For the motors of a small quadcopter, make the driving gear that meshes at 10.8 mm centres with an acetal wheel of 63 teeth, module 0.3, 20° and profile shift -0.3, whose 2.3 mm wide teeth lie from 2.0 to 4.3 mm below the motor's end face. It sits on a knurled 1 mm shaft and has to pass through a 5 mm hole when the motor is fitted, with the hole's lower edge 0.8 mm below that face. The motor gives 1 mN m at most and up to 37,000 rpm, runs without grease, and 200,000 pinions are needed a year.

The 10.8 mm centres leave room for nine teeth. So few teeth would be badly undercut, so I shift the profile by +0.3, which thickens their roots. The tip diameter becomes 3.5 mm and passes the hole easily.

PA6 against acetal is a pair of unlike plastics, which wears less when dry than either on itself. The tooth force is 1 mN m / 1.35 mm = 0.74 N, which makes 0.74 / (2.3 × 0.3 × 0.3) = 3.6 MPa at the tooth root.

The bore is 0.98 mm and presses on the knurl, with 0.59 mm of nylon left under the tooth gaps. The pinion is 3.4 mm long, against 2.3 mm for the wheel. It overlaps the wheel at both faces, so the full width stays in mesh if the press stops a little high or low. It is a plain toothed cylinder with no hub, which lets all its teeth lie in one half of the mould.

The model, in CadQuery:

```python
"""Pinion, on the motor's axis. Heights count upward from the seam between the quadcopter's shells; the motor's end face is at z = -6.9."""

import math
import cadquery as cq

MODULE = 0.3
PINION_TEETH = 9
SHIFT = 0.3
MOTOR_SHAFT = 1
PINION_Z = -11.6
PINION_W = 3.4
PINION_TIGHT = 0.02


def on_arm(arm, u, v):
    c, s = math.cos(math.radians(arm)), math.sin(math.radians(arm))
    return (u * c - v * s, u * s + v * c)


def teeth(plane, count, shift, addendum, dedendum, thinned=0):
    """Involute teeth of 20 degrees, one of them on +x. Wheel and pinion mesh with their centres 0.1 out either way."""
    pitch, pressure = MODULE * count / 2, math.radians(20)
    base, tip, root = pitch * math.cos(pressure), pitch + MODULE * (addendum + shift), pitch - MODULE * (dedendum - shift)
    involute = lambda a: math.tan(a) - a
    half = lambda r: math.degrees((MODULE * (math.pi / 2 + 2 * shift * math.tan(pressure)) - thinned) / (2 * pitch) + involute(pressure) - involute(math.acos(min(base / r, 1))))
    start = max(base, root)
    flank = [start, (start + tip) / 2, tip]
    outline = plane.moveTo(*on_arm(-half(start), start, 0))
    for k in range(count):
        turn, then = 360 * k / count, 360 * (k + 1) / count
        up, down = ([on_arm(turn + way * half(r), r, 0) for r in flank] for way in (-1, 1))
        gap = [on_arm(turn + half(start), root, 0), on_arm(then - half(start), root, 0)]
        floor = [*gap, on_arm(then - half(start), start, 0)] if root < base else gap[1:]
        outline = outline.threePointArc(up[1], up[2]).lineTo(*down[2]).threePointArc(down[1], down[0])
        for point in floor:
            outline = outline.lineTo(*point)
    return outline.close()


pinion = (
    teeth(cq.Workplane("XY", origin=(0, 0, PINION_Z)), PINION_TEETH, SHIFT, 1, 1.2)
    .extrude(PINION_W)
    .faces(">Z")
    .workplane(origin=(0, 0, 0))
    .hole(MOTOR_SHAFT - PINION_TIGHT)
)

result = pinion
```
